For half of every wheel turn our toy robot rests its front on this part, which should look like an old clothes iron. It clicks in under the robot's head, and a child must be able to pull it off with 4 to 20 N.

Datum: wheel axis on the middle plane, y to the tail, z up. The floor side lies at z −36.4. The head's underside is at z −4.9. In it, at y −66, is a socket 6.65 across and 8.2 deep, with a flat on its tail side about 2.7 from its axis. A springy catch reaches 0.4 past the flat line at 2.6, with its top at z 1.7. A window, 4.0 wide and 2.5 long, lies at y −58.0 in the same underside, which draft has raised to z −4.79 there. A barb above it leaves 0.84 of depth.

The part carries about 0.8 N in use, sliding on smooth floors, and must take a sideways nudge of 5 N at the sole. Plan for 50,000 a year.

The sideways nudge acts 31.5 mm below the socket: 5 × 31.5 = 158 N mm. The peg is 6.4 across with a 2.8 bore, a section modulus of about 24.5 mm³ sideways, so it sees 6.4 MPa. It stays a closed tube there, and the notch for the catch lies near the tip, where little bends it.

The notch's holding flank leans 42 degrees to the peg's axis. A pull can then push the catch aside; the actual force is to be tested. A flat on the peg sets the direction. A key on the bracket behind the stem enters the window by 0.54 and takes the twisting further from the axis, while the bracket bears under the head.

The sole is 13.6 wide and pointed in front, with rounded lower edges that slide.

It is an ABS moulding, parted along its middle, so that handle, frame and stem draw to both sides. Side pockets leave a 1.6 web in the frame. Cores from above and below hollow the stem and the turret.

The model, in CadQuery:

```python
"""Iron."""

import math
import cadquery as cq

DRAFT = 0.6
PLAY = 0.1  # each side of what is shut in between mouldings
WALL = 1.4
FRONT = -52.7
PAD = 0.5
BARB_W = 3.4
BARB_AT = 3.5
BARB_L = 2.3
HEAD_MOUTH = FRONT - PAD
STEM_Y, STEM_PEG_D = -66.0, 6.4
STEM_FLAT = 2.6
STEM_TOP = 3.0
STEM_BORE = 2.8
CATCH_H = 0.4
CATCH_TOP = 1.7
CATCH_BACK = 42
WINDOW_SIDE = BARB_W / 2 + 0.3
SOLE_Z, SOLE_T, HULL_Z = -36.4, 1.9, -32.3
SOLE = [(0, -89.4), (1.9, -88.0), (4.2, -82.0), (6.0, -73.0), (6.8, -63.0), (6.7, -53.8)]
HULL = [(0, -78.6), (1.6, -77.9), (3.3, -75.4), (4.2, -70.0), (4.4, -63.0), (4.3, -54.4)]
FRAME_W = 8.4
FRAME = [(-71.0, -33.6, 0), (-53.0, -33.6, 0), (-50.2, -31.2, 1.2), (-57.4, -16.9, 1.4), (-66.0, -16.9, 0), (-66.0, -20.6, 0), (-62.4, -20.8, 2.2), (-60.8, -28.8, 2.8), (-71.0, -28.7, 0)]
POCKET = [(-71.5, -31.7, 0.45), (-51.8, -32.0, 1.4), (-59.0, -18.8, 0.8), (-63.0, -18.8, 0.4), (-60.5, -21.8, 2.0), (-59.1, -30.4, 3.0), (-71.5, -30.5, 0.45)]
WEB = 1.6
TURRET_Y, TURRET_ROOT_D, TURRET_TOP_D, TURRET_Z, DIAL_Y, DIAL_D, DIAL_Z = -72.4, 9.0, 7.6, -28.6, -71.4, 5.3, -27.3
HANDLE = [(-63.5, 7.6, -20.45, -17.2), (-69.0, 7.0, -20.4, -17.1), (-74.5, 5.7, -20.25, -17.15), (-79.2, 4.2, -20.05, -17.3), (-80.8, 3.2, -19.8, -17.55), (-81.5, 1.4, -19.2, -18.1)]
STEM = [(3.9, -19.2, 0.4), (3.9, -15.3, 0.4), (3.4, -15.2, 0), (3.4, -14.1, 0), (4.45, -14.0, 0.4), (4.45, -6.9, 0.4), (STEM_PEG_D / 2 + 0.5, -6.8, 0), (STEM_PEG_D / 2 - 0.1, -6.2, 0)]
EYELET_Y, EYELET_Z, EYELET_L, EYELET_H, EYELET_X = -66.6, -10.5, 5.6, 4.0, 2.6
CORD_Y, CORD = -57.4, [(1.3, -17.5, 0), (1.3, -16.5, 0), (1.55, -12.7, 0.3), (1.15, -12.5, 0), (1.15, -7.0, 0)]
SPINE_W, SPINE = 1.8, [(-65.0, -17.5, 0), (CORD_Y, -17.5, 0), (CORD_Y, -7.0, 0), (-65.0, -7.0, 0)]
BRACKET_W, BRACKET = 8.4, [(-65.0, -8.0, 0), (-56.6, -7.9, 2.2), (-56.4, -4.95, 0), (-62.5, -4.95, 0), (-65.0, -6.7, 0)]
KEY_L, KEY_TOP = 1.8, -4.25


def outline(corners):
    """A closed outline through corners (u, v, radius)."""
    sketch = cq.Sketch().polygon([c[:2] for c in corners + corners[:1]])
    for u, v, *radius in corners:
        if radius and radius[0]:
            corner = cq.selectors.NearestToPointSelector((u, v, 0))
            sketch = sketch.reset().vertices(corner).fillet(radius[0])
    return sketch.reset()


def slab(corners, width, edge=0.0, draft=DRAFT):
    """A side outline, drafted to both sides of the middle plane, with rounded edges."""
    half = cq.Workplane("YZ").placeSketch(outline(corners)).extrude(width / 2, taper=draft)
    if edge:
        half = half.faces(">X").edges().fillet(edge)
    return half.mirror("YZ", union=True)


def across(y):
    """The plane square to the robot's length at y; it looks forward."""
    return cq.Workplane("XZ", origin=(0, y, 0))


def stem_peg(d):
    """The iron's peg, seen from above: round, with a flat that clocks it."""
    flat = STEM_FLAT + (d - STEM_PEG_D) / 2
    half = math.sqrt((d / 2) ** 2 - flat**2)
    left, right = (-half, STEM_Y + flat), (half, STEM_Y + flat)
    return cq.Sketch().segment(right, left).arc(left, (0, STEM_Y - d / 2), right).assemble()


def plan(points, z, inset=0.0, radius=1.2):
    """A pointed outline with a square heel, from the points of its left side."""
    last = len(points) - 1
    side = [(max(x - inset, 0), y + inset * (1 - 2 * k / last) ** 3) for k, (x, y) in enumerate(points)]
    around = [(-x, y) for x, y in side[:0:-1]] + side
    free = [None] * (last - 1)
    curve = cq.Edge.makeSpline(
        [cq.Vector(x, y, z) for x, y in around],
        tangents=[cq.Vector(-0.04, -1, 0), *free, cq.Vector(0.8, 0, 0), *free, cq.Vector(-0.04, 1, 0)],
        scale=False,
    )

    # The heel's corners are rounded by arcs that touch the curve and the heel
    up = cq.Vector(0, 0, 1)
    corner = cq.Vector(*side[-1], z)
    middle = cq.Vector(0, side[-1][1] + 0.15, z)
    heel_in = up.cross((middle - corner).normalized())
    start, end = curve.paramAt(0), curve.paramAt(1)
    low, high = (start + end) / 2, end
    for _ in range(50):
        u = (low + high) / 2
        side_in = up.cross(curve.tangentAt(u, mode="parameter"))
        centre = curve.positionAt(u, mode="parameter") + side_in * radius
        if (centre - corner).dot(heel_in) > radius:
            low = u
        else:
            high = u
    curve = curve.trim(start + end - u, u)
    touch = centre - heel_in * radius
    bend = centre - (side_in + heel_in).normalized() * radius
    other_touch, other_bend = cq.Vector(-touch.x, touch.y, z), cq.Vector(-bend.x, bend.y, z)
    return cq.Wire.assembleEdges(
        [
            curve,
            cq.Edge.makeThreePointArc(curve.endPoint(), bend, touch),
            cq.Edge.makeLine(touch, middle),
            cq.Edge.makeLine(middle, other_touch),
            cq.Edge.makeThreePointArc(other_touch, other_bend, curve.startPoint()),
        ]
    )


def iron_hollows():
    """The iron's core-outs: the stem's bore from above, and the turret's from below."""
    above = (
        cq.Workplane("XY", origin=(0, STEM_Y - 0.4, STEM_TOP))
        .circle(STEM_BORE / 2)
        .extrude(STEM[0][1] - STEM_TOP, taper=DRAFT)
    )
    below = (
        cq.Workplane("XY", origin=(0, TURRET_Y - 1.2, SOLE_Z))
        .circle(1.7)
        .extrude(TURRET_Z - WALL - SOLE_Z, taper=3)
    )
    return above, below


# Sole plate and hull
iron = (
    cq.Workplane("XY")
    .add(plan(SOLE, SOLE_Z))
    .toPending()
    .extrude(SOLE_T)
    .edges("<Z")
    .fillet(0.8)
    .edges(">Z")
    .fillet(0.5)
)
between = [((a[0] * 0.55 + b[0] * 0.45), (a[1] * 0.6 + b[1] * 0.4)) for a, b in zip(SOLE, HULL)]
iron = iron.union(
    cq.Solid.makeLoft([plan(SOLE, SOLE_Z + SOLE_T - 0.3, 0.45), plan(between, HULL_Z - 0.9), plan(HULL, HULL_Z)])
)

# Frame, turret and dial
iron = iron.union(slab(FRAME, FRAME_W, 0.7))
turret = (
    cq.Workplane("XY", origin=(0, TURRET_Y, HULL_Z - 1))
    .circle((TURRET_ROOT_D + 0.4) / 2)
    .workplane(offset=TURRET_Z - HULL_Z + 1)
    .center(0, 0.6)
    .circle(TURRET_TOP_D / 2)
    .loft()
    .edges(">Z")
    .fillet(0.6)
)
iron = iron.union(turret)
dial = (
    cq.Workplane("YZ")
    .placeSketch(outline([(DIAL_Y, TURRET_Z - 0.5), (DIAL_Y + DIAL_D / 2, TURRET_Z - 0.5), (DIAL_Y + DIAL_D / 2, DIAL_Z - 0.1, 0.6), (DIAL_Y, DIAL_Z)]))
    .revolve(360, (DIAL_Y, 0, 0), (DIAL_Y, 1, 0))
)
iron = iron.union(dial)

# Handle
sections = []
for y, width, low, high in HANDLE:
    section = cq.Face.makeFromWires(across(y).center(0, (low + high) / 2).rect(width, high - low).val())
    sections.append(section.fillet2D(0.42 * (high - low), section.Vertices()).outerWire())
iron = iron.union(cq.Solid.makeLoft(sections))

# Stem, the cord behind it on a web, the bracket that bears under the head, and the peg
for y, corners in ((STEM_Y, STEM), (CORD_Y, CORD)):
    profile = outline([(y, corners[0][1]), *((y + r, z, f) for r, z, f in corners), (y, corners[-1][1])])
    iron = iron.union(cq.Workplane("YZ").placeSketch(profile).revolve(360, (y, 0, 0), (y, 1, 0)))
iron = iron.union(slab(SPINE, SPINE_W))
iron = iron.union(slab(BRACKET, BRACKET_W, 0.5))
peg = (
    cq.Workplane("XY", origin=(0, 0, STEM[-2][1] - 0.5))
    .placeSketch(stem_peg(STEM_PEG_D))
    .extrude(STEM_TOP - STEM[-2][1] + 0.5)
    .faces(">Z")
    .edges()
    .chamfer(0.4)
)
iron = iron.union(peg)

# The peg is a closed tube where it bends most; the head's catch clicks into a notch near its tip
flat, rise = STEM_Y + STEM_FLAT, 1 / math.tan(math.radians(CATCH_BACK))
floor = flat - CATCH_H - PLAY
notch = (
    cq.Workplane("YZ")
    .placeSketch(outline([(flat, CATCH_TOP + CATCH_H * rise), (floor, CATCH_TOP - PLAY * rise), (floor, CATCH_TOP - 0.6), (flat, CATCH_TOP - 1.6)]))
    .extrude(STEM_PEG_D, both=True)
)
iron = iron.cut(notch)

# A key on the bracket enters the window under the head, and keeps the iron pointing ahead
key = (
    cq.Workplane("XY", origin=(0, HEAD_MOUTH - BARB_AT - 0.15 - BARB_L / 2, KEY_TOP))
    .rect(2 * (WINDOW_SIDE - PLAY), KEY_L)
    .extrude(BRACKET[2][1] - KEY_TOP - 0.5)
    .faces(">Z")
    .edges()
    .chamfer(0.2)
)
iron = iron.union(key)

# Side pockets
pocket = (
    cq.Workplane("YZ", origin=(FRAME_W / 2 + 0.6, 0, 0))
    .placeSketch(outline(POCKET))
    .extrude(WEB / 2 - FRAME_W / 2 - 0.6, taper=DRAFT)
)
eyelet = (
    cq.Workplane("YZ", origin=(FRAME_W / 2 + 0.6, EYELET_Y, EYELET_Z))
    .placeSketch(cq.Sketch().rect(EYELET_L, EYELET_H).vertices().fillet(1.2).reset())
    .extrude(EYELET_X - FRAME_W / 2 - 0.6, taper=DRAFT)
)
iron = iron.cut(pocket.union(eyelet).mirror("YZ", union=True))
for hollow in iron_hollows():
    iron = iron.cut(hollow)

result = iron
```
